Crosspiece of a U-shaped yoke that turns on a pedestal. Datum: pan axis and the face of the flange below, x along the beam.

The flange is 184 across, with a 120 pilot, 9 high, and twelve M8 on a 160 circle, screwed from above. Two arms stand at x ±268, at height 77, on soles 96 × 244. Each has ten M6 at ±38 from its middle and y 0, ±56, ±112, two 6 mm dowels at y ±100, and a 36 × 140 cable way. Cables run inside; fitters need to reach the couplers in the middle.

Below, a fixed ring 236 across has its top at -21, on a pedestal top at -30. Keep jets off it. The payload sweeps past 107 above the flange.

One arm can bring 170 N m about x. Four handles, M6 at 100 spacing, take 255 N each. Stiffness matters most. 60 a year, no dies; pieces over 600 long go on a router.

A closed box is stiff in bending and twist and doubles as the cable duct. A core makes that in one piece, so I sand-cast it in A356.

It is 648 long and 252 wide at the ends. Between the arms the side walls are 11 thick, with pockets 7 deep that leave 4. At the flange the floor is 9 thick.

Fitters need an opening, 176 across, in the roof, which weakens the box just where the flange's moment enters. Four diagonal webs, 7 thick, start beside it and lead the moment from floor and roof into the side walls.

The arm pads are 10 thick. Lugs 15 deep and the side walls keep the M6 threads blind. O-ring grooves surround the cable ways.

A skirt of 241 bore hangs to 4 above the pedestal, overlapping the fixed ring by 5 with 2.5 radial clearance. At this length the seats are cut on the router.

The model, in build123d:

```python
"""Beam. Heights run from the underside of the box, 2 below the flange's face."""

import math
from dataclasses import dataclass
from functools import cache
from build123d import *

ARM_X = 268  # middle of each arm's sole
PITCH = {3: 0.5, 4: 0.7, 5: 0.8, 6: 1, 8: 1.25}
TAP_DRILL = {3: 2.5, 4: 3.3, 5: 4.2, 6: 5, 8: 6.8}
CLEARANCE, WIDE_CLEARANCE = {3: 3.4, 4: 4.5, 5: 5.5, 6: 6.6, 8: 9, 10: 11}, {5: 5.8}  # ISO 273, medium and coarse
COUNTERBORE = {3: 7, 4: 8, 5: 10, 6: 11, 8: 15, 10: 22}
COUNTERSINK = 2.24  # ISO 10642: head over thread
DRILL_POINT = 140
DOWEL_PRESS = 0.02  # undersize reamer, in the piece that keeps the dowel
GROOVE_W = 3.3
GROOVE_H = 2
WALL = 4
BEAM_L = 648
BEAM_W = 236
BEAM_H = 60
END_W, END_X, END_BLEND, END_R = 252, 195, 10, 25
PAD_H, PAD_T, RAMP_X, PAD_X = 79, 10, 201, 220
PAD_BOSS, PAD_BOSS_W = 15, 13
RAMP_POCKET, RAMP_POCKET_Y = (20, 96, 6.5), 54
SKIRT_D, SKIRT_BORE, SKIRT_DROP, SKIRT_TOP = 250, 241, 24, 9
BEAM_POCKET, BEAM_POCKET_PITCH, BEAM_POCKET_Z, BEAM_POCKET_DEPTH = (60, 47), 77, 30, 7
END_POCKET, END_POCKET_X, END_POCKET_Z = (58, 51), 267, 34
FLOOR_Z, FLOOR_T, FLOOR_D, FLOOR_STEP = 2, 9, 190, 4  # seat on the pan flange
WEB_T, WEB_R, WEB_ANGLE, WEB_BLEND = 7, 92, 45, 3  # four webs from floor to roof lead the pan flange's moment into the side walls
FULL_FLOOR_ARC = 106  # under each pair of webs the floor keeps its thickness out to the side wall
BEAM_EARTH = (0, 68)  # the yoke's earth screw
LID_D = 202
LID_SEAT = 62
LID_BORE = 176
LID_PCD = 189
HANDLE_X = 259
HANDLE_Z = 44
HANDLE_SPAN = 100
HANDLE_BOSS_D, HANDLE_BOSS = 22, 2
BOLT_X = 38
BOLT_PITCH = 56
DOWEL_Y = 100
SOLE_WAY, SOLE_SEAL = (36, 140, 10), (50, 154, 17)  # cable way and its O-ring
FLANGE_PILOT = 120
FLANGE_PCD = 160


def polar(radius, angle):
    return radius * math.cos(math.radians(angle)), radius * math.sin(math.radians(angle))


def circle_of(diameter, count, start=0):
    return [polar(diameter / 2, start + k * 360 / count) for k in range(count)]


def corners_of(width, height, x=0, y=0):
    return [(x + i * width / 2, y + j * height / 2) for i, j in ((-1, -1), (1, -1), (1, 1), (-1, 1))]


def facing(origin, normal, x_dir):
    return Plane(origin=origin, x_dir=x_dir, z_dir=normal)


def on(plane, points):
    return tuple(plane.location * Pos(*point) for point in points)


def above(z, points):
    return tuple(Pos(x, y, z) for x, y in points)


def half_section(points):
    """A sketch to revolve about Z, from (radius, height) corners."""
    with BuildSketch(Plane.XZ) as sketch:
        with BuildLine():
            Polyline(*points, close=True)
        make_face()
    return sketch.sketch


@dataclass(frozen=True)
class Holes:
    """Like holes. kind: tap, clear, wide or sunk for a screw of that size; ream or plain for that diameter.
    Each place is a mouth, its z pointing out of the metal. sink is the depth of a counterbore."""
    kind: str
    size: float
    places: tuple
    depth: float
    through: bool = True
    sink: float = 0

    @property
    def diameter(self):
        return {"clear": CLEARANCE, "sunk": CLEARANCE, "wide": WIDE_CLEARANCE}.get(self.kind, {}).get(self.size, self.size)

    @property
    def pilot(self):
        return TAP_DRILL[self.size] if self.kind == "tap" else round(self.size) - 0.1 if self.kind == "ream" else self.diameter

    @property
    def pilot_depth(self):
        return self.depth + (2 * PITCH[self.size] if self.kind == "tap" else 1)

    @property
    def seats(self):
        return [place * Pos(0, 0, -self.sink) for place in self.places]

    def cutter(self):
        r, mouth = self.diameter / 2, [(self.diameter / 2, 1)]
        if self.sink:
            mouth = [(COUNTERBORE[self.size] / 2, 1), (COUNTERBORE[self.size] / 2, -self.sink), (r, -self.sink)]
        if self.kind == "sunk":
            head = COUNTERSINK * self.size / 2
            mouth = [(head + 1, 1), (r, r - head)]
        end = [(r, -self.depth - 0.5), (0, -self.depth - 0.5)]
        if not self.through:
            point = self.pilot / 2 / math.tan(math.radians(DRILL_POINT / 2))
            end = [(r, -self.depth), (self.pilot / 2, -self.depth), (self.pilot / 2, -self.pilot_depth), (0, -self.pilot_depth - point)]
        with BuildPart() as cutter:
            revolve(half_section([(0, 1), *mouth, *end]), Axis.Z)
        return cutter.part


def drill(*groups):
    for holes in groups:
        cutter = holes.cutter()
        with Locations(*holes.places):
            add(cutter, mode=Mode.SUBTRACT)


@cache
def panel(width, height, depth, slope=35, corner=7):
    """A cast pocket under the XY plane, with sloping sides and a rounded floor."""
    more = math.tan(math.radians(slope))
    with BuildPart() as pocket:
        with BuildSketch(Plane.XY.offset(1)):
            RectangleRounded(width + 2 * more, height + 2 * more, corner + more)
        extrude(amount=-depth - 1, taper=slope)
        fillet(pocket.edges().group_by(Axis.Z)[0], 3)
    return pocket.part


def rims(part, planes):
    """The edges round the pockets in the faces that lie in these planes."""
    return [edge for face in part.faces().filter_by(GeomType.PLANE) for plane in planes
            if face.normal_at().dot(plane.z_dir) > 0.999 and abs(plane.to_local_coords(face.center()).Z) < 0.01
            for wire in face.inner_wires() for edge in wire.edges()]


def seal_track(plane, width, height, corner):
    with BuildSketch(plane) as track:
        RectangleRounded(width + GROOVE_W, height + GROOVE_W, corner + GROOVE_W / 2)
        RectangleRounded(width - GROOVE_W, height - GROOVE_W, corner - GROOVE_W / 2, mode=Mode.SUBTRACT)
    return track.sketch


BOLTS = [(x, k * BOLT_PITCH) for x in (-BOLT_X, BOLT_X) for k in range(-2, 3)]
DOWELS = [(0, -DOWEL_Y), (0, DOWEL_Y)]
FLANGE_SCREWS, LID_SCREWS = circle_of(FLANGE_PCD, 12, 15), circle_of(LID_PCD, 8)
HANDLE_FACES = [facing((0, side * END_W / 2, 0), (0, side, 0), (-side, 0, 0)) for side in (-1, 1)]
HANDLE_FEET = [(side * HANDLE_X + k * HANDLE_SPAN / 2, HANDLE_Z) for side in (-1, 1) for k in (-1, 1)]
RAMP_POCKETS = corners_of(2 * (PAD_X - 4) - RAMP_POCKET[0], 2 * RAMP_POCKET_Y)
on_pads = lambda points: [(side * ARM_X + x, y) for side in (1, -1) for x, y in points]
BEAM_HOLES = dict(
    flange=Holes("clear", 8, above(FLOOR_Z + FLOOR_T, FLANGE_SCREWS), FLOOR_T, sink=0.5),
    earth=Holes("tap", 5, above(FLOOR_Z + FLOOR_T, [BEAM_EARTH]), FLOOR_T, sink=0.5),  # its seat stays bare
    lid=Holes("tap", 4, above(LID_SEAT, LID_SCREWS), 8, through=False),
    arms=Holes("tap", 6, above(PAD_H, on_pads(BOLTS)), 9.5, through=False),
    dowels=Holes("ream", 6 - DOWEL_PRESS, above(PAD_H, on_pads(DOWELS)), 6, through=False),
    front=Holes("tap", 6, on(HANDLE_FACES[0].offset(HANDLE_BOSS), HANDLE_FEET), 10, through=False),
    back=Holes("tap", 6, on(HANDLE_FACES[1].offset(HANDLE_BOSS), HANDLE_FEET), 10, through=False))


def mirrored(points):
    return [*points, *[(-x, y) for x, y in points[::-1]]]


@cache
def beam_body():
    end, waist = BEAM_L / 2, END_X - END_BLEND
    middles = [facing((0, side * BEAM_W / 2, 0), (0, side, 0), (-side, 0, 0)) for side in (-1, 1)]
    with BuildPart() as body:
        with BuildSketch(Plane.XZ) as side_view:
            Polygon(*mirrored([(end + 0.4, 0), (end - 1, PAD_H), (PAD_X, PAD_H), (RAMP_X, BEAM_H)]), align=None)
            fillet(side_view.vertices().group_by(Axis.Y)[0], END_R)
            fillet(side_view.vertices().filter_by(lambda v: abs(abs(v.X) - RAMP_X) < 0.01), 5)
            fillet(side_view.vertices().filter_by(lambda v: v.Y > PAD_H - 0.01), 3)
        extrude(amount=END_W, both=True)
        with BuildSketch() as plan:
            front = mirrored([(-BEAM_L, END_W / 2), (-END_X, END_W / 2), (-waist, BEAM_W / 2)])
            Polygon(*[(x, -y) for x, y in front], *front[::-1], align=None)
            fillet(plan.vertices().filter_by(lambda v: abs(v.X) < end), 10)
        extrude(amount=2 * PAD_H, both=True, mode=Mode.INTERSECT)
        fillet([e for e in body.edges() if e.bounding_box().size.Y < END_W / 2 and e.bounding_box().size.X > 0.01], 2.5)
        with Locations(*[place for face in middles for place in on(face, [(k * BEAM_POCKET_PITCH, BEAM_POCKET_Z) for k in range(-2, 3)])]):
            add(panel(*BEAM_POCKET, BEAM_POCKET_DEPTH, 12), mode=Mode.SUBTRACT)
        with Locations(*[place for face in HANDLE_FACES for place in on(face, [(k * END_POCKET_X, END_POCKET_Z) for k in (-1, 1)])]):
            add(panel(*END_POCKET, BEAM_POCKET_DEPTH, 12), mode=Mode.SUBTRACT)
        fillet(rims(body.part, middles + HANDLE_FACES), 1.5)
        with BuildSketch(*HANDLE_FACES):
            with Locations(*HANDLE_FEET):
                Circle(HANDLE_BOSS_D / 2)
        extrude(amount=HANDLE_BOSS)
        r = SKIRT_D / 2
        revolve(half_section([(0, -SKIRT_DROP), (r - 0.6, -SKIRT_DROP), (r, SKIRT_TOP - 1), (r - 1, SKIRT_TOP), (0, SKIRT_TOP)]), Axis.Z)
        revolve(half_section([(0, BEAM_H - 1), (LID_D / 2 + 2, BEAM_H - 1), (LID_D / 2, LID_SEAT), (0, LID_SEAT)]), Axis.Z)
    return body.part


@cache
def beam_room():
    """The cored inside."""
    end, roof, thin = BEAM_L / 2 - WALL - 1, BEAM_H - WALL, WALL + BEAM_POCKET_DEPTH
    with BuildPart() as ends:
        Box(END_POCKET[0] + 10, END_W - 2 * thin, BEAM_H - 2 * WALL - 2)
        fillet(ends.edges(), 3)
    with BuildPart() as between_bolts:
        Box(2 * (BOLT_X - 10), END_W - 2 * thin, 2 * (PAD_H - PAD_T - BEAM_H + 5))
        fillet(between_bolts.edges(), 3)
    with BuildPart() as room:
        with BuildSketch(Plane.XZ) as side_view:
            Polygon(*mirrored([(end, WALL), (end, PAD_H - PAD_T), (PAD_X + 2, PAD_H - PAD_T), (PAD_X + 1, roof)]), align=None)
            fillet(side_view.vertices().group_by(Axis.Y)[0], END_R - WALL)
            fillet(side_view.vertices().filter_by(lambda v: v.Y > roof - 0.01), 3.5)
        extrude(amount=BEAM_W / 2 - thin, both=True)
        fillet(room.edges().group_by(Axis.Y)[0] + room.edges().group_by(Axis.Y)[-1], 3)
        with Locations(*[(x, y, BEAM_H / 2) for x, y in ((-END_POCKET_X, 0), (END_POCKET_X, 0))]):
            add(ends.part)
        with Locations(*above(BEAM_H - 5, on_pads([(0, 0)]))):
            add(between_bolts.part)
        with BuildSketch(Plane.XY.offset(PAD_H - PAD_T - 5)):
            with Locations(*on_pads([(0, 0)])):
                RectangleRounded(*SOLE_WAY)
        extrude(amount=PAD_T + 15)
        with BuildSketch(Plane.XY.offset(PAD_H - PAD_BOSS)):  # lugs on the walls keep the holes for the arms' bolts and dowels blind
            with Locations(*on_pads([(x + math.copysign(PAD_BOSS_W, x), y) for x, y in BOLTS if abs(y) < 2 * BOLT_PITCH])):
                SlotCenterToCenter(2 * PAD_BOSS_W, PAD_BOSS_W)
            with Locations(*on_pads([(x, y + math.copysign(PAD_BOSS_W, y)) for x, y in DOWELS])):
                SlotCenterToCenter(2 * PAD_BOSS_W, PAD_BOSS_W, rotation=90)
        extrude(amount=PAD_BOSS, mode=Mode.SUBTRACT)
        floor, r = FLOOR_Z + FLOOR_T, FLOOR_D / 2
        revolve(half_section([(0, 0), (SKIRT_D / 2 + 8, 0), (SKIRT_D / 2, floor - FLOOR_STEP), (r, floor - FLOOR_STEP), (r - 5, floor), (0, floor)]), Axis.Z, mode=Mode.SUBTRACT)
        revolve(half_section([(0, LID_SEAT - 13), (LID_D / 2 - 1, LID_SEAT - 13), (LID_D / 2 + 4, BEAM_H), (0, BEAM_H)]), Axis.Z, mode=Mode.SUBTRACT)
        full_floor = half_section([(FLANGE_PCD / 2, 0), (SKIRT_D / 2 + 8, 0), (SKIRT_D / 2, floor), (FLANGE_PCD / 2, floor)])
        for middle in (90, 270):
            revolve(Rot(0, 0, middle - FULL_FLOOR_ARC / 2) * full_floor, Axis.Z, FULL_FLOOR_ARC, mode=Mode.SUBTRACT)
        with BuildSketch():
            with Locations(*[Rot(0, 0, half + side * WEB_ANGLE) * Pos(WEB_R + BEAM_W / 4, 0) for half in (0, 180) for side in (1, -1)]):
                SlotOverall(BEAM_W / 2, WEB_T)
        extrude(amount=BEAM_H, mode=Mode.SUBTRACT)
        _, on_floor, under_rim, _ = room.edges(Select.NEW).filter_by(Plane.XY).group_by(Axis.Z)
        fillet(on_floor + under_rim, WEB_BLEND)
        r = SKIRT_BORE / 2
        revolve(half_section([(0, -SKIRT_DROP - 10), (r, -SKIRT_DROP - 10), (r, FLOOR_Z - 3), (r - 3, FLOOR_Z), (0, FLOOR_Z)]), Axis.Z)
    return room.part


floor = FLOOR_Z + FLOOR_T
with BuildPart() as beam:
    add(beam_body())
    add(beam_room(), mode=Mode.SUBTRACT)
    r = LID_BORE / 2
    revolve(half_section([(0, LID_SEAT - 14), (r, LID_SEAT - 14), (r, LID_SEAT - 1), (r + 1, LID_SEAT), (0, LID_SEAT)]), Axis.Z, mode=Mode.SUBTRACT)
    r = FLANGE_PILOT / 2
    revolve(half_section([(0, FLOOR_Z), (r + 1, FLOOR_Z), (r, FLOOR_Z + 1), (r, floor), (0, floor)]), Axis.Z, mode=Mode.SUBTRACT)
    with BuildSketch(Plane.XY.offset(BEAM_H + 1)):  # pockets in the ramps leave three ribs
        with Locations(*RAMP_POCKETS):
            RectangleRounded(*RAMP_POCKET)
    extrude(amount=PAD_H, mode=Mode.SUBTRACT)
    for x, y in on_pads([(0, 0)]):
        extrude(seal_track(Plane((x, y, PAD_H)), *SOLE_SEAL), amount=-GROOVE_H, mode=Mode.SUBTRACT)
    drill(*BEAM_HOLES.values())

result = beam.part
```
